The portal of a benchtop screwdriving robot stands on two posts at the rear of its base, and this is the right-hand one. From the middle of its foot (x outward, y back, z up), the base's 5 mm side wall lies against x -15, with 6.6 mm holes at y ±20, z 25 and 77, and holes for 5 mm dowels at y ±20, z 51. A 30 x 100 mm beam end block sits on top at z 355; it has 6.6 mm holes at y ±20 and 4 mm dowels standing 4 mm down at (-9, -20) and (9, 20). On the outer face, x 15, two air valves with 3.3 mm holes mount at y -20, z 338 ±7.5 and 241 ±7.5, and an air filter with 4.5 mm holes at y ±20, z 155. The beam's centre, 394 mm above the foot, pushes sideways with up to 125 N, shared by both posts. We build 300 machines a year.

Every screw and side dowel lies on one of two lines, y ±20, so I put the metal there. The post is an extruded 30 x 100 mm box in 6063-T6 with 3 mm walls and two 12 mm ribs centred on those lines. The ribs give the M6 threads 16 mm of depth from the top and from the inner face, and they take the M3 and M4 threads for the air parts, so no inserts are needed.

Sideways sway decides the stiffness. The section has I = 144,000 mm⁴ about its weak axis. Half of 125 N at 317 mm above the upper screws bends it 62.5 x 317³ / (3 x 69,000 x 144,000) = 0.07 mm, and only while the head accelerates.

The saw doesn't leave ends square enough to carry a beam, so both are milled to 355 mm. Of the two top dowel seats one locates closely, and the other has 0.1 mm of play, so the pair can't bind.

The model, in CadQuery:

```python
"""Right column."""

import math
import cadquery as cq

FOOT_H = 15
COLUMN = (30, 100)
COLUMN_H = 355
COLUMN_RIB = 20
COLUMN_SCREW_Z, COLUMN_PIN_Z = (40, 92), 66
COLUMN_TOP_PINS = [(-9, -COLUMN_RIB), (9, COLUMN_RIB)]  # on the right column
VALVE_Z = (353, 256)
VALVE_HOLES = (-7.5, 7.5)
AIR_FIX_Z = 170
DOWN = (0, 0, -1)
RIGHT = (1, 0, 0)
LEFT = (-1, 0, 0)
THREAD_PITCH = {3: 0.5, 4: 0.7, 6: 1}
PIN_TIGHT, PIN_FREE = -0.02, (0.02, 0.1)  # seats of dowel pins; of a pair, the first locates the mating piece and the second only clocks it
PIN_SEAT = 5  # depth of a blind seat for the free end of a dowel 4 x 10


def drill(body, places, way, d, depth, point=False):
    way = cq.Vector(*way)
    for at in places:
        start = cq.Vector(*at)
        body = body.cut(cq.Workplane(obj=cq.Solid.makeCylinder(d / 2, depth, start, way)))
        if point:
            tip = cq.Solid.makeCone(d / 2, 0, d / 2 / math.tan(math.radians(59)), start + way * depth, way)
            body = body.cut(cq.Workplane(obj=tip))
    return body


def tap(body, places, way, m, depth):
    """Blind tapped holes, drilled three pitches deeper."""
    body = drill(body, places, way, m - THREAD_PITCH[m], depth + 3 * THREAD_PITCH[m], point=True)
    return drill(body, places, way, m, depth)


def ream(body, places, way, d, depth):
    """Blind reamed holes, drilled 0.2 under."""
    body = drill(body, places, way, round(d) - 0.2, depth, point=True)
    return drill(body, places, way, d, depth)


def blind_pin_seats(body, places, way, d, depth):
    locating, clocking = places
    body = ream(body, [locating], way, d + PIN_FREE[0], depth)
    return drill(body, [clocking], way, d + PIN_FREE[1], depth, point=True)


def column_section():
    y = COLUMN[1] / 2
    spans = [(3 - y, -COLUMN_RIB - 6), (6 - COLUMN_RIB, COLUMN_RIB - 6), (COLUMN_RIB + 6, y - 3)]
    section = cq.Workplane("XY").rect(*COLUMN)
    for a, b in spans:
        section = section.moveTo(0, (a + b) / 2).rect(COLUMN[0] - 6, b - a)
    return section


face, ribs = COLUMN[0] / 2, (-COLUMN_RIB, COLUMN_RIB)

part = column_section().extrude(COLUMN_H)
part = tap(part, [(0, y, COLUMN_H) for y in ribs], DOWN, 6, 16)
part = blind_pin_seats(part, [(x, y, COLUMN_H) for x, y in COLUMN_TOP_PINS], DOWN, 4, PIN_SEAT)
part = tap(part, [(-face, y, z - FOOT_H) for y in ribs for z in COLUMN_SCREW_Z], RIGHT, 6, 16)
part = ream(part, [(-face, y, COLUMN_PIN_Z - FOOT_H) for y in ribs], RIGHT, 5 + PIN_TIGHT, 8)
part = tap(part, [(face, -COLUMN_RIB, z + dz - FOOT_H) for z in VALVE_Z for dz in VALVE_HOLES], LEFT, 3, 8)
part = tap(part, [(face, y, AIR_FIX_Z - FOOT_H) for y in ribs], LEFT, 4, 9)

result = part
```
